- Two of these hang a small gearmotor, 19 mm wide, under a robot's deck, one against each side of it.
- Datum: midway between the gearmotor's two M3 holes, which are 17.5 mm apart, one above the other.
- The deck's underside is 11 mm above the datum, and the deck is 3 mm thick. Its opening is 10.3 mm long. Each of the two openings is open on the side away from the gearmotor, which leaves room for the upper screw's head and nut, and 18.7 mm of deck remains between them. The space above the deck is free.
- On the wheel's side a tyre turns 7 mm from the gearmotor, and an M3 pan head, 2.4 mm high, must fit in that gap too.
- Pulling a wheel off loads the pair with 25 N sideways, 20.3 mm ahead of the datum.
- The gearmotor is raised from below and bolted after this part is in place.
- 8,000 needed each year.

The part has to stay in the deck by itself while the gearmotor is offered up, so I make it a T that drops in from above. Its head is 16 mm long and 4 high and rests on the deck at both ends of the opening. The neck is 10 mm wide, 0.3 less than the opening.

It is laser-cut from cast acrylic. At 3 mm thick, with the screw head outside it, 1.6 mm remains to the tyre.

Two 3.4 mm holes take the gearmotor's screws, with 3.3 mm of material on either side and 3 mm below the lower one. The openings are open on their far sides, so an outward pull presses only the inner holder against the deck. That holder takes all 25 N, 12.5 N at each screw. The lower screw then bends the section at the upper hole with 12.5 x 17.5 = 219 N mm. That section is 6.6 x 3 mm, so it sees 22 MPa. The pull's twist, 25 x 20.3 N mm, adds about 5 MPa. The sum, 27 MPa, is well below the 70 MPa or so at which cast acrylic breaks.

The model, in CadQuery:

```python
"""Motor holder. A T that hangs in the lower deck; its origin lies between the gearmotor's two holes, and Y points up."""

import cadquery as cq

CASE_H = 22
MOUNT_AT, MOUNT_PITCH = 20.3, 17.5  # the hole pattern of a TT gearmotor: how far the holes lie behind the wheel's axle, and how far apart
SHEET = 3
M3_HOLE = 3.4
HOLDER_W, HOLDER_HEAD, HOLDER_DROP = 10, (16, 4), 13.5
MOUNT_HOLES = [(MOUNT_AT, side * MOUNT_PITCH / 2) for side in (1, -1)]

head_l, head_h = HOLDER_HEAD
neck = CASE_H / 2 + SHEET
half = [(HOLDER_W / 2, -HOLDER_DROP), (HOLDER_W / 2, neck), (head_l / 2, neck), (head_l / 2, neck + head_h)]  # head

result = (
    cq.Workplane("XY")
    .polyline(half + [(-x, y) for x, y in reversed(half)])
    .close()
    .extrude(SHEET)
    .faces("<Y").edges("|Z").fillet(2.5)
    .faces(">Y").edges("|Z").fillet(1.5)
    .cut(
        cq.Workplane("XY")
        .pushPoints([(0, y) for _, y in MOUNT_HOLES])
        .circle(M3_HOLE / 2)
        .extrude(SHEET)
    )
)
```
